When a vertical ram runs too high, something on it has to meet the carriage and end the travel. Dimensions are from the ram's axis, backward.

- The ram is a finished tube, 180 wide and 160 deep, so its back is at 80.
- The carriage's plate has its lower edge above, centred at 162.
- Two rubber buffers, 40 across with M8 × 10 studs, must meet that edge, 90 mm to each side of the axis.
- At full motor force the buffers together take 11.4 kN.
- A shelf on the portal's leg passes behind; stay within 199.
- 12 a year, in cutting dust.

The force acts 162 − 80 = 82 mm behind the ram, so this is a bracket in bending, and one thick plate is the simplest form. It is S235, 25 mm, laser-cut and welded to the ram.

It is 230 wide, which leaves 5 mm outside the buffers, and ends 190 mm behind the axis, 9 short of the shelf. A cut-out 0.6 mm wider than the ram lets it slide on from behind with 0.3 mm a side. EN 10219 lets the tube be 0.8% wider than 180, which is 1.4 mm, and a cut-out fixed at 180.6 would then be up to 0.8 mm too narrow to go on. So each plate is cut for its own ram: the ram is measured at its widest where the stop will sit, and that width goes into the program as RAM_ACROSS, which otherwise holds the nominal 180. Its two arms reach forward to the ram's middle, so welds on the sides share the load with the one across the back.

Behind the ram the stress is 11.4 kN × 82 / (230 × 25² / 6) = 39 MPa, a sixth of yield. Two M8 threads through the plate take the buffers' studs.

CAD program (CadQuery, mm):

```python
"""Bottom stop."""

import cadquery as cq

EDGE_BREAK = 0.3  # on the cut edges of plates; most small ones are tumbled instead
BEAM_FACE = -360
BLOCK_H = 55
CROSS_STRIP = (60, 20, 1440)
CROSS_RAIL_Y = BEAM_FACE - CROSS_STRIP[1]
SADDLE_T = 24
SADDLE_BACK = CROSS_RAIL_Y - BLOCK_H
SADDLE_FRONT = SADDLE_BACK - SADDLE_T
RAM_W, RAM_H, RAM_WALL = 180, 160, 8  # EN 10219, corner radius 2 x wall
RAM_ACROSS = RAM_W  # nominal; before a plate is cut, enter its own ram's widest measure where the stop will sit
LIFT_STRIP = (70, 15, 1840)
LIFT_RAIL_Y = SADDLE_FRONT - BLOCK_H
RAM_BACK = LIFT_RAIL_Y - LIFT_STRIP[1]
RAM_Y = RAM_BACK - RAM_H / 2
LIFT_STOP_W = 230
LIFT_STOP_T = 25
LIFT_STOP_REACH = 190
LIFT_BUFFER_X = 90


def break_edges(piece, axis="Z"):
    """Chamfers the outline and the openings of a flat plate on both sides, or the sawn ends of a length that lies along axis."""
    return piece.faces("|" + axis).edges().chamfer(EDGE_BREAK)


LIFT_BUFFERS = [(x, SADDLE_FRONT + SADDLE_T / 2 - RAM_Y) for x in (-LIFT_BUFFER_X, LIFT_BUFFER_X)]


def make_bottom_stop():
    """Embraces the back of the ram."""
    window = (
        cq.Workplane("XY")
        .rect(RAM_ACROSS + 0.6, RAM_H)
        .extrude(LIFT_STOP_T)
        .edges("|Z")
        .fillet(2 * RAM_WALL)
    )
    stop = (
        cq.Workplane("XY")
        .center(0, LIFT_STOP_REACH / 2)
        .rect(LIFT_STOP_W, LIFT_STOP_REACH)
        .extrude(LIFT_STOP_T)
        .edges("|Z")
        .fillet(6)
        .cut(window)
    )
    stop = break_edges(stop)
    buffer_holes = cq.Workplane("XY").pushPoints(LIFT_BUFFERS).circle(8 / 2).extrude(LIFT_STOP_T)
    return stop.cut(buffer_holes)


result = make_bottom_stop()
```
